A turning yoke ends in a welded box at each side, and a removable arm is screwed to each box. This part closes the box and receives the arm.

Datum: the middle of the joint face, y across, z up.
- The box measures 210 × 218 mm outside, with walls 9.5 mm thick.
- The arm's flange is 19 mm thick. Eight M16 × 35 screws come through it at y = ±84, z = ±39 and ±81 mm.
- Two 12 mm dowels at y = ±25, z = 0 fix the arm's position.
- Load: 9.8 kN at the arm's post, 631 mm from the joint. It acts in every direction as the yoke turns over.
- The inside of the box can't be reached once it is closed.
- Arms are exchanged on site when the work changes.
- Make 40 a year.

With the box closed nobody can hold a nut, so the threads must be in the flange itself. The screws reach 16 mm beyond the arm's flange. A plate of 19.05 mm gives them one full diameter of thread, and their tips stay inside it.

The load makes 9.8 × 0.631 = 6.2 kN m. If the arm tips about its lower edge, each top screw sees about 9 kN, well below an M16's preload. The screws sit close inside the box walls, so the plate hardly bends between them.

The outline equals the box, 210 × 218 mm, and the walls are welded to its rear. S355 matches them.

It is laser-cut, then drilled in a jig, because any arm has to fit any yoke. Dowels pressed into two holes, reamed to 12 H7 in the same jig, take the side load and bring a new arm back to the same place.

The part in FreeCAD (millimetres):

```python
"""Yoke flange. Here x runs across and y up (the brief's y and z); z = 0 is the rear, welded to the box, and the joint face lies at z = 19.05."""

import FreeCAD as App
import Part
from FreeCAD import Vector

T19 = 19.05
ROOT_TOP = 78
ROOT_BOTTOM = -140
ROOT_HALF = 105
ROOT_BOLTS = [(y, z) for y in (-84, 84) for z in (-81, -39, 39, 81)]
ROOT_DOWELS = [(-25, 0), (25, 0)]


def make_plate(width, height, thickness, *drilled):
    """A plain cut plate; drilled: (diameter, places)."""
    plate = Part.makeBox(width, height, thickness, Vector(-width / 2, -height / 2, 0))
    holes = [
        Part.makeCylinder(diameter / 2, thickness + 2, Vector(x, y, -1))
        for diameter, places in drilled
        for x, y in places
    ]
    return plate.cut(holes)


result = make_plate(2 * ROOT_HALF, ROOT_TOP - ROOT_BOTTOM, T19, (16, ROOT_BOLTS), (12, ROOT_DOWELS))
Part.show(result)
```
